Needed: the fixed axle of a hub motor in a mower's small rear wheel, 60,000 a year. The wheel turns round it and the axle stands still.

Measure along the axle from the wheel's middle. The motor's stator, from −14 to 2, and its gear carrier, from 17 to 22, are bonded on with 14.05 mm bores. The rotor's bearings sit between them, with 14.06 mm bores. Bearings with 12 mm bores sit from 23 to 29 on both sides, with 12 mm lip seals outside them. The fork's legs stand from 43 to 52.5, with slots that are open downward and narrow to 10.1 mm at the top. A 3 mm screw crosses each leg at 48.5, 1.5 mm below the axle's centre.

The stator's 4 mm lead starts at −14. It must leave past the bearing and seal on the negative side, and go up in a groove in the leg's outer side, 10 mm wide and open from −46.5 outward. The wheel takes 200 N knocks, and the motor twists the axle with up to 2.2 N m. It works in wet grass.

Since the lead has to pass a bearing and a seal, it goes through the axle. A 5.5 mm bore runs from the negative end to −14. A 5 mm slot there lets the lead in, and another at the end lets it out upward. Silicone sealant fills the bore round the lead from −36 to −24; without it, water would get past the lip seal this way.

I start from 14 mm bright bar in 303 stainless steel, which resists the wet and cuts cleanly. The middle keeps the bar's own surface for stator, rotor bearings and gear. Both ends are turned to 11.97 mm, so the bearings slide on. The shoulders stand at ±22.8, which leaves each bearing 0.2 mm of float; the wheel can't clamp them when it is screwed together.

The axle is 104 mm long. Flats 10 mm apart at both ends sit in the fork's slots. Beside them the slots are 10.2 to 10.6 mm wide, so the flats would touch only after nearly 4° of turn. The screws in the 3.4 mm cross holes lock the axle in and stop it first, after about 2°, so they take the 2.2 N m. Even if one screw takes it all, that is 220 N at each flat, about 44 MPa in shear. A 200 N knock bends the bored end with 2.2 N m, only about 14 MPa.

The model, in CadQuery:

```python
"""Rear axle. z runs along it from the wheel's middle, and y points up.
The lead leaves the stator by a window, runs out through the bore toward -z and up through a slot."""

import cadquery as cq

REAR_Z = 43
DRUM_HALF = 25
REAR_AXLE_D = 12
REAR_AXLE_HALF = 52
REAR_FLATS = 10
FORK_Y = (43, 52.5)
FORK_BOLT = (48.5, 41.5)
REAR_JOURNAL = REAR_AXLE_D - 0.03  # the axle and its load stand still, so the inner rings slide onto it; the outer rings turn, and are pressed
REAR_BEARING_Z, AXLE_FLOAT = DRUM_HALF - 2, 0.2  # the shoulders stand back by the float, so that the wheel can't clamp the bearings when it is screwed together
AXLE_SEAT, AXLE_SHOULDER, AXLE_BORE, AXLE_BORE_END = 14, REAR_BEARING_Z - AXLE_FLOAT, 5.5, -14
AXLE_FLAT_Z, AXLE_SLOT_W, AXLE_SLOTS = FORK_Y[0] - 0.5, 5, [(-REAR_AXLE_HALF - 3, -41), (-22, AXLE_BORE_END)]

r, end = REAR_JOURNAL / 2, REAR_AXLE_HALF
half = [(AXLE_SEAT / 2, AXLE_SHOULDER), (r, AXLE_SHOULDER), (r, end - 0.5), (r - 0.5, end), (0, end)]
axle = (
    cq.Workplane("XZ")
    .polyline([(x, -z) for x, z in half[::-1]] + half)
    .close()
    .revolve(360, (0, 0, 0), (0, 1, 0))
)

bore = (
    cq.Workplane("XZ")
    .polyline([(0, -end), (AXLE_BORE / 2, -end), (AXLE_BORE / 2, AXLE_BORE_END), (0, AXLE_BORE_END + 0.3 * AXLE_BORE)])
    .close()
    .revolve(360, (0, 0, 0), (0, 1, 0))
)
flats = (
    cq.Workplane("XZ")
    .rarray(8 + REAR_FLATS / 2, end + 1 + AXLE_FLAT_Z, 2, 2)
    .rect(8 - REAR_FLATS / 2, end + 1 - AXLE_FLAT_Z)
    .extrude(8, both=True)
)
bolts = (
    cq.Workplane("YZ")
    .pushPoints([(FORK_BOLT[1] - REAR_Z, side * FORK_BOLT[0]) for side in (-1, 1)])
    .circle(3.4 / 2)
    .extrude(8, both=True)
)
axle = axle.cut(bore).cut(flats).cut(bolts)

for z0, z1 in AXLE_SLOTS:
    slot = (
        cq.Workplane("XY", origin=(0, 1, z0))
        .box(AXLE_SLOT_W, 7, z1 - z0, centered=(True, False, False))
        .edges("|Y")
        .fillet(AXLE_SLOT_W / 2 - 0.01)
    )
    axle = axle.cut(slot)

result = axle
```
